- Joins two pivoting propeller blades to a motor. Datum: shaft axis, and the motor's flat top as height zero.
- Motor top: Ø13.94 centring boss with a shaft head on it, 8 mm high in all; M3 threads at (±7, ±7).
- Blade pivots at x = ±25: a bush with a Ø8 socket, 3 mm deep, in its foot, held by an M4 screw from above.
- Blade, washers and spring stack 11.85 mm high on the hub. A cover plate then closes on stack and hub together.
- Blade eyes are Ø29 and must swing 90° each way.
- Each blade pulls outward with 2.6 kN at 6,500 rpm, 5.5 mm above the face that it stands on.
- Wet, dusty air. Six per drone, 3,000 a year.

The 2.6 kN pull of each blade sets the shape. The hub takes roughly two thirds of it, 1.7 kN, and the cover plate the rest. I mill the hub from 6061-T6, because centring and pivot spacing both affect balance.

Two 4 mm arms carry the blades. Over their 26 x 4 mm section the pull gives 16 MPa, and its offset adds about 80 MPa in bending, well under the alloy's yield of about 276. A 7.9 mm spigot at each pivot enters the bush and takes the pull, so the screw isn't sheared at its thread. It also lengthens that thread: the tapped hole is 6.5 mm deep instead of 4.

The middle block rises to 15.85 mm, level with the blade stack. It is 20 mm wide, which leaves 0.5 mm to each blade eye. A 14 mm bore, chamfered below, centres the hub on the boss.

The part in build123d (millimetres):

```python
"""Hub. Its two spigots take the blades' pull, and lengthen the threads of the blade screws."""

from build123d import *

def corners(x, y, at=(0, 0)):
    return [(at[0] + i * x, at[1] + j * y) for i, j in ((1, 1), (-1, 1), (-1, -1), (1, -1))]


M3_CLEAR = 3.4
LEAD_IN = 0.5
CAP_BOSS_D = 14
HUB_W = 26
HUB_T = 4
HUB_BLOCK = 20
PIVOT_R = 25
HUB_SPOTS = corners(7, 7)
ROOT_T = 10
WASHER_T = 0.5
HUB_SPIGOT = (7.9, 2.5)
SPRING_FITTED = 0.85
SPRING_Z = HUB_T + ROOT_T + 2 * WASHER_T
HUB_H = SPRING_Z + SPRING_FITTED


def level(z):
    return Plane.XY.offset(z)


def discs(plane, d, spots=((0, 0),), bore=0):
    with BuildSketch(plane) as sketch:
        with Locations(*spots):
            Circle(d / 2)
            if bore:
                Circle(bore / 2, mode=Mode.SUBTRACT)
    return sketch.sketch


def oblong(plane, length, width, radius=0, spots=((0, 0),)):
    with BuildSketch(plane) as sketch:
        with Locations(*spots):
            RectangleRounded(length, width, radius) if radius else Rectangle(length, width)
    return sketch.sketch


def slots(plane, length, width, spots=((0, 0),), angle=0):
    with BuildSketch(plane) as sketch:
        with Locations(*spots):
            SlotOverall(length, width, rotation=angle)
    return sketch.sketch


def holes(plane, d, spots=((0, 0),), reach=60):
    """Holes that reach as far to both sides of the plane."""
    extrude(discs(plane, d, spots), reach, both=True, mode=Mode.SUBTRACT)


PIVOT_SPOTS, HUB_L = [(PIVOT_R, 0), (-PIVOT_R, 0)], 2 * PIVOT_R + HUB_W

with BuildPart() as hub:
    extrude(slots(Plane.XY, HUB_L, HUB_W), HUB_T)
    extrude(oblong(Plane.XY, HUB_BLOCK, HUB_W), HUB_H)
    extrude(discs(level(HUB_T), HUB_SPIGOT[0], PIVOT_SPOTS), HUB_SPIGOT[1])
    holes(Plane.XY, CAP_BOSS_D)
    chamfer(hub.edges().filter_by(GeomType.CIRCLE).group_by(Axis.Z)[0].sort_by(SortBy.RADIUS)[0], LEAD_IN)
    holes(Plane.XY, M3_CLEAR, HUB_SPOTS)
    holes(Plane.XY, 4, PIVOT_SPOTS)

result = hub.part
```
